We need the upper skin of a drone's octagonal hub; 50 a year. Datum is the hub's centre. Eight arms lie at 22.5 degrees and every 45 from there, square to the flats.

For each arm:
- two webs, at radius 232.5 and 33.5 to each side, each push along the arm with 3 kN through a tenon 16 long, 10 thick and 2.8 high, and have M5 threads 21 either side of it;
- clamp caps at radii 180 and 285 rise through the skin, 12 thick and 76 across their screw heads;
- panel tabs, 30 x 2, at 306 out and 70 aside;
- M4 posts at 313 out and 88 aside.

Underneath, busbar screws need a key from above: sixteen at radius 74, every 22.5 degrees from 0, and more at radius 104, none within 11 degrees of the diagonals. Leads come up too. On top stand M3 pillars on squares of 58 and 124, and a receiver with two M3 screws, 38 apart, at radius 178 and 45 degrees. A cover seals on the rim, 640 across flats, with a gasket 16 wide along the edge. Keep it light.

The webs' thrust decides material and thickness. On a 3 mm plate a tenon bears over about 10 x 2.3 mm once its tip is chamfered, so 3 kN is 130 MPa. That is comfortable in 7075-T6. The mortises are 16.15 long, to bear along the arm, and 13 wide, so that they never fight the web's sideways position.

Everything is a through cut in one flat plate, routed in one set-up. Slots of 78 x 13.5 let the caps and their screw heads through. Four openings between radii 96 and 150 give a key room over the outer busbar and let the leads up. Spokes 26 wide join the middle to the rim. Sixteen 12 mm holes at radius 74 serve the inner busbar.

Windows between the arms, and one between each pair of caps, save weight and give access. The M3 holes are tapped straight into the plate. The rim has only the holes for posts and tabs, and the seal covers them.

CAD program (CadQuery, mm):

```python
"""Top plate."""

from math import cos, radians, sin
import cadquery as cq

ARMS, FIRST_ARM = 8, -22.5
PITCH = 360 / ARMS
CLEAR = {3: 3.4, 4: 4.5, 5: 5.5, 6: 6.6}
HUB_FLAT, HUB_CORNER, PLATE_T = 320, 12, 3
PANEL_R = 306
TAB_Y = 70
TAB_W = 30
TAB_SLOT = 2.4
POST_R = 313
POST_Y = 88
CLAMP_R = (180, 285)
CLAMP_W = 78
CLAMP_T = 12
CLAMP_BOLT = 33.5
CAP_SLOT = (CLAMP_W, CLAMP_T + 1.5)  # in the top plate, for a crown and two screw heads
WEB_R = sum(CLAMP_R) / 2
WEB_BOLT_X = (-21, 21)
WEB_HOLE = 6
TENON, TENON_PLAY, MORTISE_W, MORTISE_CORNER = 16, 0.15, 13, 1.2  # it bears along the arm, and is free across it
ISLAND_R, HATCH_R, SPOKE_W, KEY_WAY = 96, 150, 26, 12
BAY = ((205, -22), (288, -52), (288, 52), (205, 22))  # access window between two arms
ARM_WINDOW = (72, 38, 8)  # in the top plate, between the two caps of an arm
PLUS_R = 74
BOARD_BOLT = 29
TRAY_XY = 62
STOP_R = 178
STOP_TURN = 45
STOP_BOLTS = 38
SIDES = (1, -1)


def turned(point, angle):
    a = radians(angle)
    return (point[0] * cos(a) - point[1] * sin(a), point[0] * sin(a) + point[1] * cos(a))


def shifted(point, by):
    return (point[0] + by[0], point[1] + by[1])


def grid(width, height, centre=(0, 0)):
    return [shifted((i * width / 2, j * height / 2), centre) for i in SIDES for j in SIDES]


ARM_TURNS = [FIRST_ARM + PITCH * k for k in range(ARMS)]
DECK_TURNS = [-45, 45, 135, 225]
WEB_HOLES = [turned((WEB_R + x, s * CLAMP_BOLT), a) for a in ARM_TURNS for x in WEB_BOLT_X for s in SIDES]
POST_HOLES = [turned((POST_R, s * POST_Y), a) for a in ARM_TURNS for s in SIDES]
BOARD_HOLES, TRAY_HOLES = grid(2 * BOARD_BOLT, 2 * BOARD_BOLT), grid(2 * TRAY_XY, 2 * TRAY_XY)
STOP_HOLES = [turned((STOP_R, s * STOP_BOLTS / 2), STOP_TURN) for s in SIDES]


def cut_around(body, tool, turns):
    for turn in turns:
        body = body.cut(tool.rotate((0, 0, 0), (0, 0, 1), turn))
    return body


def hub_outline():
    """The octagon, the posts' holes, the slots of the side panels and the mortises of the webs."""
    hub = (
        cq.Workplane("XY")
        .polygon(ARMS, 2 * HUB_FLAT / cos(radians(PITCH / 2)))
        .extrude(PLATE_T)
        .edges("|Z")
        .fillet(HUB_CORNER)
        .pushPoints(POST_HOLES)
        .circle(CLEAR[4] / 2)
        .cutThruAll()
    )
    tabs = (
        cq.Workplane("XY")
        .pushPoints([(PANEL_R, s * TAB_Y) for s in SIDES])
        .slot2D(TAB_W + TAB_SLOT, TAB_SLOT, 90)
        .extrude(PLATE_T)
    )
    mortises = (
        cq.Workplane("XY")
        .pushPoints([(WEB_R, s * CLAMP_BOLT) for s in SIDES])
        .rect(TENON + TENON_PLAY, MORTISE_W)
        .extrude(PLATE_T)
        .edges("|Z")
        .fillet(MORTISE_CORNER)
    )
    return cut_around(hub, tabs.union(mortises), ARM_TURNS)


# four openings between the spokes
hatch = (
    cq.Workplane("XY")
    .circle(HATCH_R)
    .circle(ISLAND_R)
    .extrude(PLATE_T)
    .rect(3 * HATCH_R, SPOKE_W)
    .cutThruAll()
    .rect(SPOKE_W, 3 * HATCH_R)
    .cutThruAll()
    .edges("|Z")
    .fillet(8)
    .rotate((0, 0, 0), (0, 0, 1), DECK_TURNS[0])
)
bay = cq.Workplane("XY").polyline(BAY).close().extrude(PLATE_T).edges("|Z").fillet(8)
window = (
    cq.Workplane("XY")
    .center(WEB_R, 0)
    .rect(*ARM_WINDOW[:2])
    .extrude(PLATE_T)
    .edges("|Z")
    .fillet(ARM_WINDOW[2])
)
caps = cq.Workplane("XY").pushPoints([(r, 0) for r in CLAMP_R]).slot2D(*CAP_SLOT, 90).extrude(PLATE_T)

part = hub_outline().cut(hatch)
part = cut_around(part, bay, [PITCH * k for k in range(ARMS)])
part = cut_around(part, window.union(caps), ARM_TURNS)

result = (
    part.pushPoints(WEB_HOLES)
    .circle(WEB_HOLE / 2)
    .cutThruAll()
    .polarArray(PLUS_R, 0, 360, 2 * ARMS)
    .circle(KEY_WAY / 2)  # a key reaches each screw of the plus busbar
    .cutThruAll()
    .pushPoints(BOARD_HOLES + TRAY_HOLES + STOP_HOLES)
    .circle(3 / 2)
    .cutThruAll()
)
```
